The tool end of a robot swings ±130° about its wrist in this housing. From the wrist centre, x points to the tool and y along the bend axis. The bend reducer has a 144 mm spigot, a flange face at y = -66 and 24 M6 screws on 164 mm; the tool reducer has a 112 mm spigot reaching 42 mm in, its face at x = 172 and 16 M6 on 136 mm. The wrist's knuckle is 116 mm across, from y = -42 to 52, with an 80 mm neck behind. Bearing cartridges at x = 0 and 96 have 46 mm spigots, 66 mm flanges seated at y = 67 and four M4 on 56 mm. Gears up to 63 mm across run from y = 76 to 89, the middle one on a 15 mm pin at x = 48; 43 mm mitre gears meet at x = 96. Peaks are 2,325 N m in bending and 1,250 in turning. Grease inside; 400 a year.

Two reducers, a fork and a gear room at right angles call for a casting. I choose ductile iron, sand-cast and parted through the plane of the bend and tool axes, so the pattern draws both ways and two cores make the rooms. The seats are then bored from three sides.

The fork's slot is 100 mm wide at the parting, 3 mm clear of each side of the knuckle. Its flared ends pass the neck by 3 mm at ±130°. The cheek round the bend reducer is 200 mm across, with a 144 mm seat that opens into the slot. At the tool end a 154 mm collar leaves 21 mm of wall for the M6 screws.

On the far side, gear pockets sink to y = 75 below a lid face at y = 93, 4 mm above the gears. A reamed hole between them takes the pin. An 8 mm drilling joins the gear room to the mitre gears' room, so one grease fill reaches both.

CAD program (FreeCAD, mm):

```python
"""Hand housing."""

import math
import FreeCAD as App
import Part
from FreeCAD import Vector

PITCH = {3: 0.5, 4: 0.7, 5: 0.8, 6: 1, 8: 1.25, 10: 1.5, 12: 1.75, 16: 2, 20: 2.5, 24: 3}  # ISO 261, coarse
DRILL_POINT = 140
LEAD = 0.5  # lead-in chamfer of seats, spigots and shaft ends
STOCK = 2.5  # left on a casting where it is machined
DRAFT = 1.5
X, Y, Z = Vector(1, 0, 0), Vector(0, 1, 0), Vector(0, 0, 1)


def at(x, y, z, normal=Z):
    """A place on a face: its z is the face's normal."""
    across = Y if abs(normal.x) > 0.9 else X
    return App.Placement(Vector(x, y, z), App.Rotation(across, normal.cross(across), normal, "ZXY"))


def polar(radius, angle):
    return radius * math.cos(math.radians(angle)), radius * math.sin(math.radians(angle))


def spaced(count, start=0.0):
    return tuple(start + 360 * k / count for k in range(count))


def spots(place, points):
    return [place * App.Placement(Vector(u, v, 0), App.Rotation()) for u, v in points]


def ring(place, circle, angles):
    return spots(place, [polar(circle / 2, angle) for angle in angles])


def lean(high, angle=DRAFT):
    """How far a drafted wall leans over that height."""
    return high * math.tan(math.radians(angle))


def holes(places, d, depth, pilot=0, deep=0, point=DRILL_POINT):
    """Like holes, each from its place down: their places and half section. A pilot of a smaller diameter may run on deeper."""
    r, cone = d / 2, 1 / math.tan(math.radians(point / 2))
    if not pilot:
        return places, [(0, 0), (r, 0), (r, -depth), (0, -depth - r * cone)]
    return places, [(0, 0), (r, 0), (r, -depth), (pilot / 2, -depth), (pilot / 2, -deep), (0, -deep - pilot / 2 * cone)]


def seat(place, d, depth, lead=LEAD):
    """A bored seat with a flat floor and a lead-in."""
    r = d / 2
    mouth = [(r + lead, 0), (r, -lead)] if lead else [(r, 0)]
    return [place], [(0, 0), *mouth, (r, -depth), (0, -depth)]


def thread(places, size, depth, pitch=0, beyond=0):
    """A thread is plain, at its major diameter."""
    pitch = pitch or PITCH[size]
    tap_drill = math.floor((size - pitch) * 10 + 0.5) / 10
    return holes(places, size, depth, tap_drill, depth + (beyond or 2 * pitch))


def tapped(places, size, length, grip):
    """Threads for ISO 4762 screws; grip is what they clamp."""
    return thread(places, size, length - grip + 2 * PITCH[size])


def zero_mark(place):
    """One of the two dimples that stand side by side across a joint when its axis is at zero"""
    return holes([place], 4, 1.5, point=118)


B_TRAVEL = (-130, 130)
B_BODY, B_FLANGE_AT, B_CASE_CIRCLE = 144, (24, 38), 164
T_BODY, T_FLANGE_AT, T_CASE_CIRCLE = 112, (5, 27), 136
SIDE_BEARING_BORE, SUPPORT_BEARING_BORE = 15, 45
PORT_THREAD, PORT_PITCH = 10, 1  # grease nipples and plugs


def ports(places, wall):
    return thread(places, PORT_THREAD, 11, PORT_PITCH, wall - 9)


GEAR_MODULE = 1.5
SIDE_GEAR_RADIUS, SIDE_IDLER_RADIUS = GEAR_MODULE * 24 / 2, GEAR_MODULE * 40 / 2
SIDE_GEAR_Y, SIDE_GEAR_WIDTH = 77, 12
CROSS_X = 2 * (SIDE_GEAR_RADIUS + SIDE_IDLER_RADIUS)
CARTRIDGE_Y = (28, 67, 75)
CARTRIDGE_FLANGE = 66
CARTRIDGE_D = SUPPORT_BEARING_BORE + 1
SIDE_END, SIDE_PIN_IN = SIDE_GEAR_Y + SIDE_GEAR_WIDTH, 14
KNUCKLE_RADIUS, KNUCKLE_Y, NECK_RADIUS = 58, (-42, 52), 40
CHEEK_RADIUS, HAND_Y, SLOT_Y = 100, (KNUCKLE_Y[0] - B_FLANGE_AT[0], SIDE_END + 4), (KNUCKLE_Y[0] - 3, KNUCKLE_Y[1] + 3)
HAND_END = 172
HAND_ROWS = [(20, -64, 60, 92, 54, 16), (70, -64, 64, 80, 60, 30), (112, -65, 67, 70, 66, 50), (140, -67, 67, 68, 68, 64), (162, -67, 67, 68, 68, 65)]
COLLAR = [(0, 150), (66, 150), (77, 159, 4), (77, HAND_END), (0, HAND_END)]
SLOT_CLEAR = NECK_RADIUS + 3  # the fork's slot clears the neck at both ends of the bend
GEAR_CASE_RADIUS, GEAR_POCKET = 63, 52.5
BEVEL_ROOM = [(0, 72), (12, 72, 8), (36, 100, 12), (36, 122.5, 3), (19.5, 123), (19.5, HAND_END), (0, HAND_END)]
B_CASE_SCREWS = tapped(ring(at(0, HAND_Y[0], 0, -Y), B_CASE_CIRCLE, spaced(24, 7.5)), 6, 20, B_FLANGE_AT[1] - B_FLANGE_AT[0] - 6.5)
T_CASE_SCREWS = tapped(ring(at(HAND_END, 0, 0, X), T_CASE_CIRCLE, spaced(16, 11.25)), 6, 20, T_FLANGE_AT[1] - T_FLANGE_AT[0] - 10)
CARTRIDGES = (0, CROSS_X)
LID_THICK = 4
LID_SCREWS = tapped(spots(at(0, HAND_Y[1], 0, Y), [(-41, 41), (-41, -41), (CROSS_X / 2, 54), (CROSS_X / 2, -54), (CROSS_X + 41, 41), (CROSS_X + 41, -41)]), 4, 12, LID_THICK)
HAND_PORTS = [at(114, -70, 0, -Y), at(0, SIDE_GEAR_Y + 7, -GEAR_CASE_RADIUS, -Z)]  # grease goes in behind the T reducer, and leaves past the side gears or through the reducer and its carrier's plug
GREASE_WAY = holes([at(118, CARTRIDGE_Y[2], 33, Y)], 8, 70)
HAND_SEATS = [
    seat(at(0, HAND_Y[0], 0, -Y), B_BODY, 25),
    seat(at(HAND_END, 0, 0, X), T_BODY, 43),
    seat(at(HAND_END - 43, 0, 0, X), 46, 7, 0),
    *(seat(at(x, HAND_Y[1], 0, Y), 2 * GEAR_POCKET, HAND_Y[1] - CARTRIDGE_Y[2], 0) for x in CARTRIDGES),
    seat(at(CROSS_X / 2, HAND_Y[1], 0, Y), 2 * (SIDE_IDLER_RADIUS + GEAR_MODULE + 2.5), HAND_Y[1] - CARTRIDGE_Y[2], 0),
    *(seat(at(x, CARTRIDGE_Y[2], 0, Y), CARTRIDGE_FLANGE + 1, CARTRIDGE_Y[2] - CARTRIDGE_Y[1], 0) for x in CARTRIDGES),
    *(seat(at(x, CARTRIDGE_Y[1], 0, Y), CARTRIDGE_D, depth) for x, depth in zip(CARTRIDGES, (14, 59))),
]
HAND_HOLES = [
    B_CASE_SCREWS,
    T_CASE_SCREWS,
    LID_SCREWS,
    *(tapped(ring(at(x, CARTRIDGE_Y[1], 0, Y), 56, spaced(4, 45)), 4, 10, 3.5) for x in CARTRIDGES),
    GREASE_WAY,
    ports(HAND_PORTS[:1], 36),
    thread(HAND_PORTS[1:], PORT_THREAD, 14, PORT_PITCH),
    holes([at(CROSS_X / 2, CARTRIDGE_Y[2], 0, Y)], SIDE_BEARING_BORE, SIDE_PIN_IN + 0.5, SIDE_BEARING_BORE - 0.2, SIDE_PIN_IN + 1.5),
    zero_mark(at(-CHEEK_RADIUS, -56, 0, -X)),
    zero_mark(at(HAND_END - 5, 0, COLLAR[-2][0])),
]


def rounded(before, corner, after):
    """Start, middle and end of the arc that rounds a corner (u, v, radius)."""
    here = Vector(corner[0], corner[1], 0)
    back = (Vector(before[0], before[1], 0) - here).normalize()
    on = (Vector(after[0], after[1], 0) - here).normalize()
    half = back.getAngle(on) / 2
    leg = corner[2] / math.tan(half)
    middle = (back + on).normalize() * (corner[2] / math.sin(half) - corner[2])
    return here + back * leg, here + middle, here + on * leg


def outline(points):
    """A flat face through (u, v) or (u, v, corner radius)."""
    bends = []
    for k, p in enumerate(points):
        if len(p) > 2:
            bends.append(rounded(points[k - 1], p, points[(k + 1) % len(points)]))
        else:
            bends.append((Vector(p[0], p[1], 0),))
    rim = []
    for bend, following in zip(bends, [*bends[1:], bends[0]]):
        if len(bend) > 1:
            rim.append(Part.Arc(*bend).toShape())
        if (following[0] - bend[-1]).Length > 1e-4:
            rim.append(Part.LineSegment(bend[-1], following[0]).toShape())
    return Part.Face(Part.Wire(rim))


def turned(profile, place):
    """Revolves a half section of (radius, z) about the place's z."""
    upright = App.Placement(Vector(0, 0, 0), App.Rotation(X, 90))
    solid = outline(profile).revolve(Vector(0, 0, 0), Y, 360)
    return solid.transformed((place * upright).toMatrix())


def slab(shape, place, high):
    """Extrudes a face, or an outline's points, from the place along its z."""
    face = outline(shape) if isinstance(shape, list) else shape
    return face.extrude(Vector(0, 0, high)).transformed(place.toMatrix())


def boss(d, deep, place):
    """A drafted boss whose top is the place."""
    return turned([(0, 0), (d / 2, 0, 2), (d / 2 + lean(deep, 2 * DRAFT), -deep), (0, -deep)], place)


def side_view(y):
    """The plane of (x, z) outlines at y; it extrudes toward -y."""
    return at(0, y, 0, -Y)


def gear_case():
    r = GEAR_CASE_RADIUS
    rim = [
        Part.LineSegment(Vector(0, -r, 0), Vector(CROSS_X, -r, 0)),
        Part.Arc(Vector(CROSS_X, -r, 0), Vector(CROSS_X + r, 0, 0), Vector(CROSS_X, r, 0)),
        Part.LineSegment(Vector(CROSS_X, r, 0), Vector(0, r, 0)),
        Part.Arc(Vector(0, r, 0), Vector(-r, 0, 0), Vector(0, -r, 0)),
    ]
    return Part.Face(Part.Wire([curve.toShape() for curve in rim]))


def hand_section(x, y0, y1, near, far, r):
    """Widest at the parting, which is level."""
    face = outline([(y0, 0), (y0 + lean(near), -near, r), (y1 - lean(far), -far, r), (y1, 0), (y1 - lean(far), far, r), (y0 + lean(near), near, r)])
    return face.OuterWire.transformed(at(x, 0, 0, X).toMatrix())


def hand_outside():
    apex = SLOT_CLEAR / math.sin(math.radians(B_TRAVEL[1]))
    (u, v), (y0, y1) = polar(150, 180 - B_TRAVEL[1]), SLOT_Y
    nose = [(apex + u, -v), (apex + u / 20, -v / 20), (KNUCKLE_RADIUS + 3, 0), (apex + u / 20, v / 20), (apex + u, v)]
    hand = Part.makeLoft([hand_section(*row) for row in HAND_ROWS], True, False, False, 8)
    for piece in (
        turned(COLLAR, at(0, 0, 0, X)),
        turned([(0, HAND_Y[0]), (CHEEK_RADIUS, HAND_Y[0]), (CHEEK_RADIUS, y0 + 4, 8), (0, y0 + 4)], at(0, 0, 0, Y)),
        slab(gear_case(), side_view(HAND_Y[1]), HAND_Y[1] - 30),
        boss(20, 12, HAND_PORTS[0]),
    ):
        hand = hand.fuse(piece).removeSplitter()
    slot = slab([*nose, (-120, v), (-120, -v)], side_view(y1 + 10), y1 - y0 + 20)
    cheeks = [(y0, 0), (y0 - lean(v), -v), (y1 + lean(v), -v), (y1, 0), (y1 + lean(v), v), (y0 - lean(v), v)]
    slot = slot.common(slab(cheeks, at(-130, 0, 0, X), 300))
    return hand.cut(slot).removeSplitter()


def cored(d, floor, mouth, place):
    """A blind cored hole, whose floor has draft for a core box that is split along it."""
    return turned([(0, floor), (d / 2, floor + math.copysign(lean(d / 2), mouth - floor)), (d / 2, mouth), (0, mouth)], place)


def hand_room():
    room = [
        cored(B_BODY - 2 * STOCK, SLOT_Y[0] + 3, HAND_Y[0] - 10, at(0, 0, 0, Y)),
        cored(T_BODY - 2 * STOCK, HAND_END - 43 + STOCK - 0.5, HAND_END + 10, at(0, 0, 0, X)),
        turned(BEVEL_ROOM, at(0, 0, 0, X)),
    ]
    for x in CARTRIDGES:
        room.append(cored(2 * GEAR_POCKET - 2 * STOCK, CARTRIDGE_Y[2] + STOCK - 0.5, HAND_Y[1] + 10, at(x, 0, 0, Y)))
        room.append(Part.makeCylinder(SUPPORT_BEARING_BORE / 2 - STOCK, HAND_Y[1] - 11, Vector(x, 11, 0), Y))
    return room[0].multiFuse(room[1:]).removeSplitter()


def cutters(sets):
    return [turned(profile, place) for places, profile in sets for place in places]


hand = hand_outside()
hand = hand.cut(hand_room()).removeSplitter()
hand = hand.cut(cutters(HAND_SEATS)).removeSplitter()
hand = hand.cut(cutters(HAND_HOLES)).removeSplitter()

result = hand
Part.show(result)
```
